The moving stage of a two-stage lifting mast has two uprights. Heights are from the upright's foot, x from the mast's centreline, in mm.

1. A crosshead rests on top, at 1,994.
2. Carriage rollers, 75.8 in diameter and 28 wide, run inside it at x 287.5 to 315.5 and press fore and aft with up to 15.7 kN each. The carriage's pads press outward on it beyond the rollers with 3.1 kN.
3. On its outer side it carries two roller stubs with 24.8 mm spigots, at 54 and 494, on the rollers' line. Their rollers bear up to 18.8 kN each.
4. The fixed mast starts at x 335.5.
5. With the load off centre, the fore-and-aft bending moment in one upright reaches 8.3 kN m.
6. 400 a year, two to a truck.

Rollers that press both forward and backward need two facing tracks, which a channel gives in one rolled piece. A section of 101.6 x 44.5 mm with 12.7 mm walls leaves 76.2 mm between its flanges, so the 75.8 mm rollers have 0.4 mm of play. The flanges are 31.8 mm deep inside and cover the 28 mm rollers.

In bending, the section modulus is 53 cm³: 8.3 kN m / 53 cm³ = 157 MPa, under half of S355's yield. With its back at x 331 it passes the fixed mast by 4.5 mm.

The channel is sawn to 1,994 mm and drilled twice, 25 mm, through the middle of the web. There the holes cost almost no bending strength. They go right through, so the stubs' spigots are held over nearly the full 12.7 mm and fill the holes, and the pads can slide over them.

The model, in OpenSCAD:

```openscad
// Inner upright. Its foot is z = 0; its back, at x 331 in the mast, is y = 0, and +y points to the mast's centreline.
// INNER_Z, INNER_TOP and GUIDE_Z are heights over the floor, with the mast lowered.

$fn = 96;

// rolled mast profile, its tracks masked from the paint; drawn as a plain channel
CHANNEL_W = 101.6;
CHANNEL_H = 44.45;
CHANNEL_WALL = 12.7;
INNER_Z = 106;
INNER_TOP = 2100;
STUB_SPIGOT = 25;
GUIDE_Z = [160, 600];  // of the inner mast's stubs and of the carriage's; with the load off centre a carriage roller's 15.7 kN puts about 760 MPa on its track
eps = 0.01;

// Stands on z, its back along x and its flanges toward +y.
module channel(length) {
    linear_extrude(length)
        difference() {
            translate([-CHANNEL_W / 2, 0])
                square([CHANNEL_W, CHANNEL_H]);
            translate([-CHANNEL_W / 2 + CHANNEL_WALL, CHANNEL_WALL])
                square([CHANNEL_W - 2 * CHANNEL_WALL, CHANNEL_H - CHANNEL_WALL + 1]);
        }
}

difference() {
    channel(INNER_TOP - INNER_Z);
    for (z = GUIDE_Z)
        translate([0, -eps, z - INNER_Z])
            rotate([-90, 0, 0])
                cylinder(d = STUB_SPIGOT, h = CHANNEL_WALL + 2 * eps);
}
```
